Design the connecting rod between the crank and the needle lever of a fast sewing machine.

The crank is an eccentric with a 5.7 mm throw. It carries a ball bearing of 30 × 47 × 9 mm. The lever's pin carries a needle bearing of 8 × 12 × 10 mm. Both bearings' outer rings sit in your rod, on parallel axes 35.65 mm apart. The big end orbits in a round chamber 70 mm across, centred on the shaft. Across the rod, take the lever's face as datum: a set screw in the eccentric begins 10 mm from it and must stay within reach.

At 4,200 rpm the inertia of lever and needle bar loads the rod with up to 1 kN, reversing every turn. There is no oil supply. Quantity: 300 a year.

I cut the rod from 9.53 mm C45 plate. That matches the 9 and 10 mm bearings and, with running play at the lever, stays just short of the set screw.

The chamber's radius of 35 mm less the 5.7 mm throw allows a big end of 29.3 mm radius. I use 27 mm, which puts 3.5 mm of steel round the 47 mm bearing and leaves 2.3 mm to the wall. The small end is 17 mm across, with 2.5 mm round the needle bearing. A tapered shank joins the two, and 6 mm of steel stays between the bores.

At 1 kN the two sides of the small eye, 2 × 2.5 × 9.53 = 48 mm², see about 21 MPa, low enough for a load that reverses every turn.

Both seats are bored undersize for a press, 0.01 mm for the ball bearing and 0.03 mm for the drawn cup, which needs the grip because nothing else holds it. The finish is black.

The model, in FreeCAD:

```python
"""Needle rod."""

import math
import FreeCAD as App
import Part
from FreeCAD import Vector

TIGHT = 0.03
STOUT = 9.53


def polar(centre, r, angle):
    return centre[0] + r * math.cos(math.radians(angle)), centre[1] + r * math.sin(math.radians(angle))


SHAFT_Z = 214
THROW = 5.7
ROD_ANGLE = 22
BIG_END_D = 47
LEVER_PIVOT = (-42, 224)
ROD_PIN, NEEDLE_CRANK = polar(LEVER_PIVOT, 25, ROD_ANGLE - 90), polar((0, SHAFT_Z), THROW, ROD_ANGLE + 90)

reach = math.dist(NEEDLE_CRANK, ROD_PIN)
lean = math.degrees(math.acos((14 - 8.5) / reach))

# The shank runs along the tangents of its two end circles
a = Vector(*polar((0, 0), 14, -lean))
b = Vector(*polar((reach, 0), 8.5, -lean))
c = Vector(*polar((reach, 0), 8.5, lean))
d = Vector(*polar((0, 0), 14, lean))
outline = Part.Wire([
    Part.LineSegment(a, b).toShape(),
    Part.Arc(b, Vector(reach + 8.5, 0, 0), c).toShape(),
    Part.LineSegment(c, d).toShape(),
    Part.LineSegment(d, a).toShape(),
])
shank = Part.Face(outline).extrude(Vector(0, 0, STOUT))

big_end = Part.makeCylinder(BIG_END_D / 2 + 3.5, STOUT)
bore = Part.makeCylinder((BIG_END_D - 0.01) / 2, STOUT + 2, Vector(0, 0, -1))
pin_hole = Part.makeCylinder((12 - TIGHT) / 2, STOUT + 2, Vector(reach, 0, -1))

result = big_end.fuse(shank).cut(bore).cut(pin_hole).removeSplitter()
Part.show(result)
```
